Unused ports on a gas calibration block are closed with this piece, by hand.

Measured in mm from the stop face at the bottom of the port:
- The stop is a flat steel nose 11.2 across, carrying an O-ring whose crest is 7 across
- G1/4 female thread (13.157 x 1.337) runs from the stop up to 10.2
- The port's top face is at 10.6 and is 30 across

Requirements:
- Seal on the O-ring, from vacuum to 200 bar; 300 bar proof, which pushes with 2.0 kN
- Be held still by fingers while the port's own nut turns, or by a spanner if stuck
- Stand no more than 25 above the stop
- Resist oil, water and daily handling
- 2,500 a year

The O-ring needs a smooth flat to press on, so the lower end is a plain faced disc with no hole. It must land before anything else touches: the head starts 13 mm up, which leaves 2.4 mm over the port's top face.

The G1/4 thread is 11 long with a 1 mm lead chamfer, and about 9 mm of it engages, between six and seven turns. Above it an 11.2 neck lets the threading tool run out. The neck lies above the engaged thread, so it carries none of the thrust.

I turn it from 304 hexagon bar, 14 across flats. That is just larger than the thread, so little is cut away, and the flats come with the bar for fingers or spanner. The head is 6.5 high, for 19.5 in all. Its corners are turned off at 30 degrees above and below, to be kind to the hand.

The model, in CadQuery:

```python
"""Blanking plug."""

from math import cos, radians, tan
import cadquery as cq

G14 = 13.16
LEAD = 1  # chamfer at the start of the G1/4 thread
PLUG_L, PLUG_NECK_D, PLUG_NECK_L = 13, 11.2, 2
HEX_AF, HEX_H, HEX_CHAMFER = 14, 6.5, 30

plug = (
    cq.Workplane("XY")
    .workplane(offset=PLUG_L)
    .polygon(6, HEX_AF / cos(radians(180 / 6)))
    .extrude(HEX_H)
)

# the corners are turned off above and below
for z, way in ((PLUG_L, 1), (PLUG_L + HEX_H, -1)):
    corner = (
        cq.Workplane("XZ")
        .polyline([(HEX_AF / 2, z), (HEX_AF, z), (HEX_AF, z + way * HEX_AF / 2 * tan(radians(HEX_CHAMFER)))])
        .close()
        .revolve(360, (0, 0, 0), (0, 1, 0))
    )
    plug = plug.cut(corner)

plug = plug.union(cq.Workplane("XY").circle(PLUG_NECK_D / 2).extrude(PLUG_L))
plug = plug.union(cq.Workplane("XY").circle(G14 / 2).extrude(PLUG_L - PLUG_NECK_L))  # G1/4 male, ISO 228
plug = plug.faces("<Z").edges().chamfer(LEAD)

result = plug
```
